Forty a year of these: the housing that holds a wheel's two ball bearings in a printed plastic shelf.

Heights are from the shelf's underside. The shelf is 21 mm thick there, with a bore reamed to 19.00. The bearings are 8 × 16 × 5; the lower one sits at 4 to 9 and the upper at 22 to 27, with a spacer 13 mm long and 10.5 mm in diameter between their inner rings. The wheel's hub, 18 mm in diameter, turns from 27.5 upward. A gear's hub, 16 mm in diameter, turns below height 1. The rail bears on the wheel at height 40, 16 mm from the axis, and pushes it outward and upward with up to 180 N each. A screw on the shaft clamps both inner rings against the spacer, and that clamping must not load the balls. The place is damp.

The 180 N forces tilt the housing with 180 × (29.5 + 16) = 8.2 N m about the middle of the shelf. Plastic can take that only over a long seat, since the pressure falls with the square of its length. So the sleeve fills all 21 mm, running on below the lower bearing as a skirt. The skirt is bored to 16.8 mm to clear the gear's hub.

It is turned from 6061 aluminium, 28 mm long, and anodised with the seats masked. The outside is 19.08 mm, a press of 0.08 in the plastic. A flange of 22 × 1 mm under the shelf takes the upward push.

Both bearing seats are 15.985 mm, a light press. The land between them is 12.8 mm against the spacer's 13, so the upper bearing has 0.2 mm of float and the screw can't load one bearing against the other. Its 14 mm bore clears the spacer. The top ends 0.5 mm under the wheel. A shallow groove runs round the outside near the top.

The part in build123d (millimetres):

```python
"""Bearing sleeve. z = 0 is the flange's underside.

SHELF_TOP, SLEEVE_TOP, SLEEVE_FOOT and LOWER_BEARING_Z are measured from another level, 7 above the shelf's underside.
"""

from build123d import *

BREAK, LEAD_IN = 0.3, 0.5  # broken edges; mouths of seats
B688_D = 16
B688_W = 5
SEAT_PRESS = 0.015
SHELF_TOP = 14
SEAT = 21
SLEEVE_TOP = 20
SLEEVE_D, SLEEVE_PRESS, SLEEVE_FLANGE_D, SLEEVE_FLANGE, SLEEVE_BORE = 19, 0.08, 22, 1, 14
SLEEVE_SEAM, SLEEVE_SEAM_DOWN = (1, 0.3), 3  # width and depth of the ring under the hub
SLEEVE_FOOT = SHELF_TOP - SEAT - SLEEVE_FLANGE
SLEEVE_L = SLEEVE_TOP - SLEEVE_FOOT
BEARING_SPAN = 18  # the upper bearing takes 2.75 x the wheel's outward force, 500 N at most, of its static 590
LOWER_BEARING_Z = SLEEVE_TOP - BEARING_SPAN - B688_W
SKIRT, SKIRT_BORE = LOWER_BEARING_Z - SLEEVE_FOOT, 16.8  # the sleeve runs on round the gear's hub, for a longer seat
SEAT_FLOAT = 0.2  # the upper seat is this much deeper, so that the wheel's screw can't load one bearing against the other
UP = (Align.CENTER, Align.CENTER, Align.MIN)


def rims(shape, *diameters):
    """The circular edges of these diameters."""
    return [e for e in shape.edges().filter_by(GeomType.CIRCLE) if any(abs(2 * e.radius - d) < 1e-3 for d in diameters)]


def at_height(edges, *heights):
    return [e for e in edges if any(abs(e.center().Z - z) < 1e-3 for z in heights)]


def outline(points):
    with BuildSketch() as sketch:
        with BuildLine():
            Polyline(*points, close=True)
        make_face()
    return sketch.sketch


def half_section(points):
    """An (r, z) outline, ready to be revolved about z."""
    return Plane.XZ * outline(points)


with BuildPart() as sleeve:
    Cylinder((SLEEVE_D + SLEEVE_PRESS) / 2, SLEEVE_L, align=UP)
    Cylinder(SLEEVE_FLANGE_D / 2, SLEEVE_FLANGE, align=UP)
    for face, depth in ((Pos(0, 0, SLEEVE_L), B688_W + SEAT_FLOAT), (Rot(180, 0, 0), SKIRT + B688_W)):
        with Locations(face):
            CounterBoreHole(SLEEVE_BORE / 2, (B688_D - SEAT_PRESS) / 2, depth)
    # The skirt's bore ends in the lower seat's lead-in
    revolve(half_section([(0, 0), (SKIRT_BORE / 2, 0), (SKIRT_BORE / 2, SKIRT), (B688_D / 2 - LEAD_IN, SKIRT + SKIRT_BORE / 2 - B688_D / 2 + LEAD_IN), (0, SKIRT)]), Axis.Z, mode=Mode.SUBTRACT)
    chamfer(at_height(rims(sleeve, B688_D - SEAT_PRESS, SLEEVE_D + SLEEVE_PRESS, SKIRT_BORE), 0, SLEEVE_L), BREAK)
    with BuildSketch(Plane.XZ):
        with Locations(((SLEEVE_D + SLEEVE_PRESS) / 2, SLEEVE_L - SLEEVE_SEAM_DOWN)):
            Rectangle(2 * SLEEVE_SEAM[1], SLEEVE_SEAM[0], align=(Align.CENTER, Align.MAX))
    revolve(axis=Axis.Z, mode=Mode.SUBTRACT)

result = sleeve.part
```
